- Closes one end of a bathtub grab rail's tubular handle and gives the clamp below it a seat and a thread.
- Datum: the centre of the seat, the flat lower face.
- Tube: mild steel, 25.4 mm outside, 22.4 mm bore, cut square, on the datum's axis. The joint must be permanent and watertight.
- Clamp: a flat steel strap, 31.75 mm wide, lies on the seat and turns on it when slackened.
- Bolt: M8, on the axis, reaching 14 mm above the seat and tightened to 12 N·m (about 7.5 kN). No water may pass along it into the tube.
- Loads: 550 N of compression, and 14.7 N·m of bending from a sideways pull on the handle.
- Wet and soapy surroundings. The handle is chromed after the plug is welded in.
- 60,000 a year.

At this number the plug is cold-headed in C10C, a low-carbon steel that also welds well, then drilled and tapped. Bare, this steel would rust, so the plug relies on the handle's chrome. Chrome hardly reaches into the blind thread, which is packed with grease before the bolt goes in.

A flange 3 mm thick and 25.4 mm across stops on the tube's end and is welded to it all round. The seat stays shut under the bending load: it begins to lift at about 7,500 N x 25.4 mm / 8 = 24 N·m, above the 14.7 asked.

The spigot is 22.1 mm across, 0.3 mm under the bore, and has a 1.5 mm chamfer to find its way in.

The thread is 16 mm deep, so the bolt never reaches its end. The drilled hole ends at 20.5 mm with its point, and the plug is 23 mm long. The remaining 2.5 mm floor keeps water out of the tube.

CAD program (OpenSCAD, mm):

```openscad
// Plug.

$fn = 96;

TUBE_D = 25.4;
TUBE_WALL = 1.5;
BOLT_D = 8;
TAP_DRILL = 6.8;
FLANGE_T = 3;
PLUG_D = TUBE_D - 2 * TUBE_WALL - 0.3;  // enters the raw bore at its smallest
PLUG_L = 23;
PLUG_CHAMFER = 1.5;
PLUG_THREAD_L = 16;
PLUG_HOLE_L = 18.5;
DRILL_POINT = 2;
eps = 0.01;

// The plug as headed; the origin is the middle of the flange's seat.
module plug_blank() {
    rotate_extrude()
        polygon([
            [0, 0],
            [TUBE_D / 2, 0],
            [TUBE_D / 2, FLANGE_T],
            [PLUG_D / 2, FLANGE_T],
            [PLUG_D / 2, PLUG_L - PLUG_CHAMFER],  // lead-in
            [PLUG_D / 2 - PLUG_CHAMFER, PLUG_L],
            [0, PLUG_L]
        ]);
}

// tapped M8
module thread() {
    translate([0, 0, -eps])
        cylinder(h = PLUG_THREAD_L + eps, d = BOLT_D);
}

module drill() {
    rotate_extrude()
        polygon([
            [0, -eps],
            [TAP_DRILL / 2, -eps],
            [TAP_DRILL / 2, PLUG_HOLE_L],
            [0, PLUG_HOLE_L + DRILL_POINT]
        ]);
}

difference() {
    plug_blank();
    thread();
    drill();
}
```
